A slotted steel side door guards a fruit peeling machine. Its slots are too wide to stop a finger and must be closed from inside without losing the view.

- Slotted field: 1,200 mm wide and 927 mm high.
- Twenty M6 studs stand on the door, about the middle of that field: five columns 300 mm apart and four rows 318 mm apart. Their 20 mm bases hold whatever they carry 2 mm off the sheet.
- Washers 18 mm across and self-locking nuts go on top; the studs end 14 mm from the sheet.
- No fingertip may get round the edge from a slot.
- Assembled at 20 °C, washed at 60 °C.
- The door is lifted off by hand, so keep this part under 4 kg.
- 50 a year.

Heat decides the holes. Polycarbonate grows about 0.05 mm per metre and degree more than stainless steel. The corner studs are 766 mm from the middle, so 40 °C moves the pane 1.5 mm there. Holes of 11 mm on M6 studs allow 2.5 mm, and an 18 mm washer still covers a hole that has shifted that far. The nuts are only run up to the washers, so that the pane can slide.

The pane is one sheet of 1,250 × 994 mm. It laps the slotted field by 25 mm at the sides and 33 mm above and below, which keeps a fingertip in a slot from the edge only while the pane lies flat. The 2 mm gap to the door lets wash water run out.

At 2 mm thick it weighs 3.0 kg. With studs about 300 mm apart its rim is too limp: a push of 20 N through an outer slot, midway between two studs, bends the edge more than 10 mm inward, and a fingertip gets round it. So the door's designer is asked for a welded frame of 20 × 10 × 1.5 mm stainless angle to go over it, 1,220 × 974 mm outside, with 7.5 mm holes: the 20 mm leg lies flat on the pane under the nuts of the fourteen outer studs, in place of their washers. Centred on the studs, the leg reaches 10 mm to each side, and a shifted hole only 8 mm. These nuts, too, are only run up to the leg, so that the pane can slide. That frame gives less than 1 mm at 50 N, stands no higher than the studs and adds 1.5 kg to the door. Until it is on, a fingertip can get round the edge, and the door must not go into use. The pane is routed from sheet, with 8 mm corner radii.

CAD program (build123d, mm):

```python
"""Door pane. Shuts all of a side door's slots to hands and juice; its wide holes let it grow in hot wash.

Its rim stays too limp to stop a fingertip until the door gets an angle frame under the nuts of the outer studs.
This model has only the pane.
"""

from build123d import *

STUD_COLUMNS, STUD_PITCH, PANE_HOLE = 5, 300, 11  # the door's weld studs, and the pane's holes over them
DOOR_SLOTS = dict(length=160, height=26, pitch=196, columns=6, rise=53, rows=18, first=892, stagger=-60)
DOOR_PANE_SIZE, DOOR_PANE_T = (1250, 994), 2
UP = (0, 0, 1)
RIGHT = (1, 0, 0)
REAR = (0, 1, 0)
STANDING = (Align.CENTER, Align.CENTER, Align.MIN)
CUT = Mode.SUBTRACT


def aim(at, z, x=None):
    """The place at a point whose z axis runs along z."""
    if x is None:
        x = REAR if abs(Vector(z).X) > 0.9 else RIGHT
    return Plane(origin=Vector(at), x_dir=x, z_dir=z).location


def block(x, y, z, radius=0, mode=Mode.ADD):
    """A block between pairs of coordinates, its upright corners rounded."""
    with BuildSketch(Plane.XY.offset(min(z))) as plan:
        with Locations((sum(x) / 2, sum(y) / 2)):
            Rectangle(abs(x[1] - x[0]), abs(y[1] - y[0]))
        if radius:
            fillet(plan.vertices(), radius)
    extrude(plan.sketch, abs(z[1] - z[0]), mode=mode)


def span(size, middle=0):
    return (middle - size / 2, middle + size / 2)


def rounds(d, points, way, length, mode=Mode.ADD):
    with Locations(*[aim(p, way) for p in points]):
        Cylinder(d / 2, length, align=STANDING, mode=mode)


def drill(d, points, way, depth):
    rounds(d, points, way, depth, CUT)


def pane_studs(pattern, rows, every):
    """About the middle of a field of slots: rows of studs on its webs, so many rows of slots apart."""
    return [((c - (STUD_COLUMNS - 1) / 2) * STUD_PITCH, (r - (rows - 1) / 2) * every * pattern["rise"]) for r in range(rows) for c in range(STUD_COLUMNS)]


DOOR_STUDS = pane_studs(DOOR_SLOTS, rows=4, every=6)

with BuildPart() as pane:
    block(span(DOOR_PANE_SIZE[0]), span(DOOR_PANE_SIZE[1]), (0, DOOR_PANE_T), 8)
    drill(PANE_HOLE, DOOR_STUDS, UP, DOOR_PANE_T)

result = pane.part
```
